A servo motor's rotor is built of three identical packs, each 30 mm long, on a 50.05 mm shaft seat with one key, 8 mm wide and 3 mm proud. Design the sheet for them. It turns in a 102 mm stator bore at up to 1,800 rpm and passes on 43 N m; each pack holds eight bought magnet blocks, 28 mm wide, 7 mm thick and 43.5 g each, as eight poles, glued in. The packs must sit 5° apart on the same key to smooth the torque, and should leave the press as solid blocks. A separate closing sheet ends each pack, so 1,770,000 of these are needed a year.

I stamp it from 0.5 mm M400-50A, 100 mm across for a 1 mm air gap. The bore is 50 mm, 0.05 mm tight on the seat.

The pockets are 28.4 x 7.2 mm, which leaves room for glue. Their outer corners widen into air spaces that keep flux from short-circuiting round the magnet's ends. Only about 1.5 mm of iron remains at the rim and 2.5 mm between pockets. That is enough: at 1,800 rpm a magnet 42 mm from the axis pulls with 65 N, spread over a 30 mm pack.

Three key notches lie at 0° and 95° to either side. 90° is one pole pair, so using another notch changes only the 5° of skew, and one kind of pack serves all three places.

Four pegs, 3.02 mm across and 0.3 mm high, are pushed half through the sheet and grip in the 3 mm pits of the next. This locks the pack in the die. Eight 8 mm holes lighten the sheet.

The part in FreeCAD (millimetres):

```python
"""Rotor lamination. Its pegs are pressed into the pits of the next sheet."""

import math
import FreeCAD as App
import Part
from FreeCAD import Vector

PRESS = 0.05
SHEET = 0.5
ROTOR_D, CORE_SEAT_D, POLES = 100, 50, 8
PACKS, SKEW = 3, 5  # each pack is turned a third of the 15 degree cogging pitch against the last
MAGNET_W = 28
MAGNET_T = 7
MAGNET_Y = 42
GLUE_GAP = 0.2
BARRIER_W, BARRIER_H = 2.6, 2  # flux barriers at the magnets' outer corners
LIGHTENING_D, LIGHTENING_R = 8, 33
INTERLOCKS, INTERLOCK_D, INTERLOCK_H, INTERLOCK_FIT = 4, 3, 0.3, 0.02  # half-sheared pegs, which lock the sheets into packs in the die
CORE_KEY = dict(w=8, h=7, l=90, depth=4, z=103, seat=CORE_SEAT_D + PRESS)  # DIN 6885 A
KEY_NOTCH_PLAY, KEY_NOTCH_DEPTH, KEY_NOTCH_R = 0.05, 3.3, 0.4


def polar(radius, degrees):
    return radius * math.cos(math.radians(degrees)), radius * math.sin(math.radians(degrees))


def turned(point, degrees):
    (c, s), (x, y) = polar(1, degrees), point[:2]
    return (c * x - s * y, s * x + c * y, *point[2:])


PACK_TURNS = [(k - (PACKS - 1) / 2) * (2 * 360 / POLES + SKEW) for k in range(PACKS)]
INTERLOCK_ANGLES = [360 * (k + 0.5) / INTERLOCKS for k in range(INTERLOCKS)]
INTERLOCK_PLACES = [polar(LIGHTENING_R, angle) for angle in INTERLOCK_ANGLES]


def outline(corners):
    """A face through the corners, rounded where they have a radius."""
    points = [Vector(x, y, 0) for x, y, *_ in corners]
    bends = []  # start, end and arc of each corner
    for i, corner in enumerate(points):
        if len(corners[i]) == 2:
            bends.append((corner, corner, None))
            continue
        radius = corners[i][2]
        back = (points[i - 1] - corner).normalize()
        ahead = (points[(i + 1) % len(points)] - corner).normalize()
        half = back.getAngle(ahead) / 2
        reach = radius / math.tan(half)
        start, end = corner + back * reach, corner + ahead * reach
        middle = corner + (back + ahead).normalize() * (radius / math.sin(half) - radius)
        bends.append((start, end, Part.Arc(start, middle, end).toShape()))
    edges = []
    for i, (start, end, arc) in enumerate(bends):
        edges.append(Part.LineSegment(bends[i - 1][1], start).toShape())
        if arc:
            edges.append(arc)
    return Part.Face(Part.Wire(edges))


def both_sides(half):
    """The corners of the right half, then their mirror images."""
    return half + [(-x, *rest) for x, *rest in reversed(half) if x]


POCKET_X, POCKET_TOP, POCKET_FOOT = MAGNET_W / 2 + GLUE_GAP, MAGNET_Y + MAGNET_T / 2 + GLUE_GAP, MAGNET_Y - MAGNET_T / 2
MAGNET_POCKET = both_sides([(POCKET_X, POCKET_FOOT), (POCKET_X, POCKET_FOOT + BARRIER_H), (POCKET_X + BARRIER_W, POCKET_TOP - BARRIER_H, 0.5), (POCKET_X + BARRIER_W, POCKET_TOP, 0.5)])
KEY_NOTCH = [turned(corner, -90) for corner in both_sides([((CORE_KEY["w"] + KEY_NOTCH_PLAY) / 2, CORE_SEAT_D / 2 + step, KEY_NOTCH_R) for step in (-2, KEY_NOTCH_DEPTH)])]
KEY_NOTCHES = [[turned(corner, -turn) for corner in KEY_NOTCH] for turn in PACK_TURNS]

lamination = Part.makeCylinder(ROTOR_D / 2, SHEET)
cutouts = [Part.makeCylinder(CORE_SEAT_D / 2, SHEET)]
for notch in KEY_NOTCHES:
    cutouts.append(outline(notch).extrude(Vector(0, 0, SHEET)))
for k in range(POLES):
    pocket = [turned(corner, 360 * k / POLES) for corner in MAGNET_POCKET]
    cutouts.append(outline(pocket).extrude(Vector(0, 0, SHEET)))
    x, y = polar(LIGHTENING_R, 360 * (k + 0.5) / POLES)
    cutouts.append(Part.makeCylinder(LIGHTENING_D / 2, SHEET, Vector(x, y, 0)))
lamination = lamination.cut(cutouts)

pegs = [Part.makeCylinder((INTERLOCK_D + INTERLOCK_FIT) / 2, INTERLOCK_H, Vector(x, y, SHEET)) for x, y in INTERLOCK_PLACES]
pits = [Part.makeCylinder(INTERLOCK_D / 2, INTERLOCK_H, Vector(x, y, 0)) for x, y in INTERLOCK_PLACES]
lamination = lamination.fuse(pegs).cut(pits).removeSplitter()

result = lamination
Part.show(result)
```
